- Crossbar between two legs of a drone's landing gear; it keeps them parallel, and the crew lifts the aircraft by it.
- Datum: midway between the legs, whose axes lie 300 mm to each side.
- Each leg has a fitting with a pinched socket: 30.2 mm bore, mouth 60 mm from the leg's axis, floor 23 mm from it.
- Lifting: half of a 114 kg aircraft, packs included, about 560 N at mid-length. Allow double for a jerk.
- The sockets squeeze the ends, which must not collapse.
- Used outdoors and gripped by hand; each gram saved helps the payload.
- 120 a year.

The sockets settle the outside at 30 mm and the length at 2 × (300 − 23) = 554 mm, so that the bar touches both floors and spaces the legs. What remains to choose is the wall and the alloy.

Treated as simply supported, the bar sees 560 × 554 / 4 = 78 N m when lifted. With a 1.5 mm wall the section has 912 mm³, which gives 85 MPa, or 170 MPa with a jerk. That is far below what 7075-T6 stands, and the bar weighs only 0.21 kg.

A solid bar would weigh five times as much for strength that nobody needs. There are no holes: the sockets grip the plain ends, so nothing weakens the wall or catches a hand.

The tube is sawn square and anodised.

CAD program (CadQuery, mm):

```python
"""Rung."""

import cadquery as cq

leg_offset = 300
rung_d, rung_wall = 30, 1.5
rung_tee_floor = 23
rung_length = 2 * (leg_offset - rung_tee_floor)

result = (
    cq.Workplane("YZ")
    .workplane(offset=-rung_length / 2)
    .circle(rung_d / 2)
    .circle(rung_d / 2 - rung_wall)
    .extrude(rung_length)
)
```
